Design the rear half of the housing for a small drone's tilting camera. The datum is the middle of the tilt axis: x along the axis, y to the rear, z up with the camera level.

1. The front half meets it at y 0. It has pilots for 1.4 mm screws at (x, z) = (6.2, 4.9) and (−6.2, −4.9), and holes 1.5 mm across and 2.4 mm deep at (6.2, −4.9) and (−6.2, 4.9).
2. At each end a hub disc lies at x ±9.6. Its square key, 4.6 mm wide and centred on the axis, reaches in to x ±7.6. Both halves together must trap it. One hub drives the head with up to 20 N mm.
3. The housing turns 90°, with a fixed wall 11 mm behind the axis.
4. The camera's flat cable leaves to the rear at z −7. Its plug, 8 x 1.3 mm, must pass.
5. Screws are 4 mm long with 2.7 mm heads, driven from behind.

100,000 a year, used indoors and in dry air.

The head has to turn 11 mm from a wall, so I make this half a drum of 10.5 mm radius about the tilt axis. It is 19 mm long, which leaves 0.1 mm to each hub disc. Moulded ABS with a 1.2 mm wall keeps it light and draws straight to the rear.

The screw heads must not stick out of the drum. They sink into 3.2 mm wells and bear 1.1 mm from the joint, so a 4 mm screw gets 2.9 mm of thread in the front half. Two pegs of 1.42 mm on the other diagonal line up the halves before the screws pull.

Each end has half of a square socket for the hub's key. At 20 N mm the key's corners press with about 20 / 4.6 = 4 N, and webs from the four bosses stiffen the end walls there.

The cable's slot is 8.8 x 1.7 mm, so the plug goes through after the camera is in place.

CAD program (build123d, mm):

```python
"""Head back. The back of the drum, with the screw wells and the slot for the flex."""

import math
from build123d import *

WALL = 1.1
DRAFT = 1
RIB_DRAFT = 0.6
CLEAR_D = 1.6
WELL_D = 3
BOSS_D = 3.3
DRUM_R, DRUM_HALF, HEAD_WALL = 10.5, 9.5, 1.2
HEAD_BOSS = (6.2, 4.9)
HUB_KEY = 4.6
FLEX_SLOT_W = 8.8
FLEX_SLOT_Z = -7


def across(axis, level, way=1):
    """The plane square to an axis at that level, looking along the axis or against it."""
    normal = Vector(*(way * (axis == name) for name in "xyz"))
    return Plane(origin=normal * (way * level), x_dir=(0, 1, 0) if axis == "x" else (1, 0, 0), z_dir=normal)


def spot(axis, level, u, v):
    """The point at that level of an axis; u and v are the other two coordinates, in the order x, y, z."""
    return Vector(*{"x": (level, u, v), "y": (u, level, v), "z": (u, v, level)}[axis])


def profile(axis, level, corners, way=1):
    """A sketch through corners (u, v) or (u, v, radius), square to an axis."""
    plane = across(axis, level, way)
    flat = [plane.to_local_coords(spot(axis, level, *corner[:2])) for corner in corners]
    turning = sum(a.X * b.Y - b.X * a.Y for a, b in zip(flat, flat[1:] + flat[:1]))
    with BuildSketch(plane) as sketch:
        Polygon(*[(p.X, p.Y) for p in flat[::1 if turning > 0 else -1]], align=None)
        for point, corner in zip(flat, corners):
            if len(corner) > 2 and corner[2]:
                fillet(sketch.vertices().sort_by_distance(point)[0], corner[2])
    return sketch.sketch


def pad(axis, corners, start, end, draft=0):
    """A profile extruded along an axis from start to end, narrowing by the draft."""
    with BuildPart() as part:
        extrude(profile(axis, start, corners, 1 if end > start else -1), amount=abs(end - start), taper=draft)
    return part.part


def pin(axis, at, diameter, start, end, draft=RIB_DRAFT):
    """A round boss or core pin along an axis, of that diameter at its start."""
    plane = across(axis, start, 1 if end > start else -1)
    plane.origin = spot(axis, start, *at)
    length = abs(end - start)
    with BuildPart(plane) as part:
        if draft:
            Cone(diameter / 2, diameter / 2 - length * slope(draft), length, align=STANDING)
        else:
            Cylinder(diameter / 2, length, align=STANDING)
    return part.part


def span(u0, u1, v0, v1, radius=0):
    return [(u0, v0, radius), (u1, v0, radius), (u1, v1, radius), (u0, v1, radius)]


def around(u, v, width, height, radius=0):
    return span(u - width / 2, u + width / 2, v - height / 2, v + height / 2, radius)


def both(corners):
    """Half an outline, completed by its mirror image."""
    return [*corners, *((-c[0], *c[1:]) for c in corners[::-1])]


def slope(angle):
    return math.tan(math.radians(angle))


STANDING = (Align.CENTER, Align.CENTER, Align.MIN)
SIDES = (1, -1)


def drum_half(way, inset=0):
    """One half of the camera's drum about the tilt axis: the front for way -1, the back for 1."""
    half, lean = DRUM_HALF - inset, DRUM_R * slope(DRAFT)
    with BuildPart() as part:
        Cylinder(DRUM_R - inset, 2 * half + 1, rotation=(0, 90, 90))
        add(pad("z", both([(half, 0), (half - 2 * lean, way * 2 * DRUM_R)]), -20, 20), mode=Mode.INTERSECT)
        if inset < HEAD_WALL:
            fillet([edge for edge in part.edges() if edge.geom_type != GeomType.LINE], 1.1 - inset)
    return part.part


def head_spots(way):
    """The head's two screws lie on one diagonal, its two pegs on the other."""
    return [(side * HEAD_BOSS[0], side * way * HEAD_BOSS[1]) for side in SIDES]


def head_webs(end):
    """They tie the four bosses to the drum's ends."""
    return [pad("y", span(x, 2 * x, z - 1.6, z + 1.6), end, 0, RIB_DRAFT) for x, z in head_spots(1) + head_spots(-1)]


with BuildPart() as bosses:
    add([pin("y", at, WELL_D + 2.2, DRUM_R, 0) for at in head_spots(1)] + [pin("y", at, BOSS_D + 0.2, DRUM_R, 0) for at in head_spots(-1)] + head_webs(DRUM_R))
    add(drum_half(1, HEAD_WALL / 2), mode=Mode.INTERSECT)
with BuildPart() as part:
    add(drum_half(1))
    add(drum_half(1, HEAD_WALL), mode=Mode.SUBTRACT)
    add(bosses.part)
    add([pin("y", at, 1.42, 0, -1.9, 2) for at in head_spots(-1)])
    add([pin("y", at, WELL_D + 0.2, DRUM_R, WALL) for at in head_spots(1)] + [pin("y", at, CLEAR_D, 2, -1, 0) for at in head_spots(1)], mode=Mode.SUBTRACT)
    add(pad("y", around(0, FLEX_SLOT_Z, FLEX_SLOT_W, 1.7, 0.5), 0, DRUM_R, RIB_DRAFT), mode=Mode.SUBTRACT)
    add([pad("x", around(0, 0, HUB_KEY, HUB_KEY), side * 7, side * 12) for side in SIDES], mode=Mode.SUBTRACT)

result = part.part
```
